In our control cabinet a fan in the door blows in cool air low down, and it leaves through slots high in the back wall. Some of it slips under the mounting plate and rises behind it, where nothing needs cooling. Design a part that closes this path.

Take the mounting plate's front face as y 0 and its lower edge as z 0. The plate is galvanised steel, 3 thick and about as wide as the cabinet, which is 547 inside. The back wall's inner face is at y 170; at each side a flange 25 wide lies 1.5 in front of it. Cables that enter low down stay below z −40, and none needs to pass. The plate is slid in from above, with your part already on it. There is no load but its own weight, and the air is dry. 30 a year.

A flat shelf under the mounting plate is enough. I make it 540 by 166 from 1.52 mm DC01, laser cut, and weld its front edge to the plate's lower edge.

The size is set by the way it goes in. The shelf travels down the cabinet with the plate, so it needs play: 3.5 at each side and 4 at the back, or 2.5 at the flanges. These gaps add up to about 3300 mm², under 4 % of the passage, so nearly all of the air has to rise in front, past the drives. A seal would close the rest, but would drag on the walls during fitting.

There is no folded edge, because the sheet carries only its own kilogram over 166 mm. Corners of radius 3 keep it from scratching the cabinet's coating on the way down. It is powder coated before welding, except for a strip 20 wide along its front edge. The plate's zinc is ground off along the seam first, and the welding is done under extraction, because zinc fumes cause fever. Zinc paint then covers the seam.

The model, in build123d:

```python
"""Air baffle."""

from functools import cache
from build123d import *

THIN = 1.52
CABINET = (550, 650)
MOUNTING_Y = 480
MOUNTING_Z = (245, 1720)


def about(mid, size):
    return mid - size / 2, mid + size / 2


def outline(points, radius=0):
    with BuildSketch() as sketch:
        Polygon(*(points if sum(a[0] * b[1] - a[1] * b[0] for a, b in zip(points, [*points[1:], points[0]])) > 0 else points[::-1]), align=None)
        if radius:
            fillet(sketch.vertices(), radius)
    return sketch.sketch


def oblong(us, vs, radius=0):
    return outline([(us[0], vs[0]), (us[1], vs[0]), (us[1], vs[1]), (us[0], vs[1])], radius)


def prism(plane, sketch, span, mode=Mode.ADD):
    """A sketch drawn out along its plane's normal, between two offsets."""
    extrude(plane.offset(span[0]) * sketch, span[1] - span[0], dir=plane.z_dir, mode=mode)


@cache
def make_air_baffle():
    """Shuts the room behind the mounting plate from below, so that the fan's air rises past the drives.
    The origin lies on the floor under the cabinet's door: the brief's y 0 is y 480 here, and its z 0 is z 245."""
    with BuildPart() as baffle:
        prism(Plane.XY, oblong(about(0, CABINET[0] - 10), (MOUNTING_Y, CABINET[1] - 4), 3), (MOUNTING_Z[0] - THIN, MOUNTING_Z[0]))
    return baffle.part


result = make_air_baffle()
```
